Cover for the bare copper rope that joins a power switch to its busbar. Lengths are from the mouth of the crimped tube on the switch.

- Rope: 11 mm across. It fans out for about 6 mm beyond the tube's mouth.
- Far end: a cable lug's mouth at 152 mm. The lug is fitted after this part.
- A heat-shrink boot covers the first 34 mm and grips whatever lies under it.
- Voltage to surroundings: up to 1,200 V.
- Temperature: up to 125 °C at the switch end, -40 °C in a cold cabinet.
- The lead is bent by hand when it is bolted on.
- One per device, 20,000 devices a year.

PVC would soften at 125 °C and stiffen at -40 °C. Silicone stays flexible at both, so the sleeve is silicone tube from stock, cut to length with no tooling of its own.

The bore is 12 mm, 1 mm over the rope, so it slides on by hand and the strands can shift when the lead is bent. The wall is 1 mm, far more than 1,200 V needs in silicone, and gives 14 mm outside for the boot to shrink on.

The length is 144.5 mm. It starts 6 mm from the tube's mouth, past the fanned strands, where the boot covers the gap. It ends 1.5 mm before the lug, so the lug can be pushed fully home.

The model, in CadQuery:

```python
"""Lead sleeve. Z runs toward the lug from the sleeve's switch end, 6 mm beyond the crimped tube's mouth.

SLEEVE_Z and LUG_Z count from the switch's seating face, 69 mm before that mouth.
"""

import cadquery as cq

SLEEVE_D = 14
SLEEVE_BORE = 12
SLEEVE_PLAY = 1.5
SLEEVE_Z = 75
LUG_Z = 221
SLEEVE_L = LUG_Z - SLEEVE_Z - SLEEVE_PLAY

result = (
    cq.Workplane("XY")
    .circle(SLEEVE_D / 2)
    .circle(SLEEVE_BORE / 2)
    .extrude(SLEEVE_L)
)
```
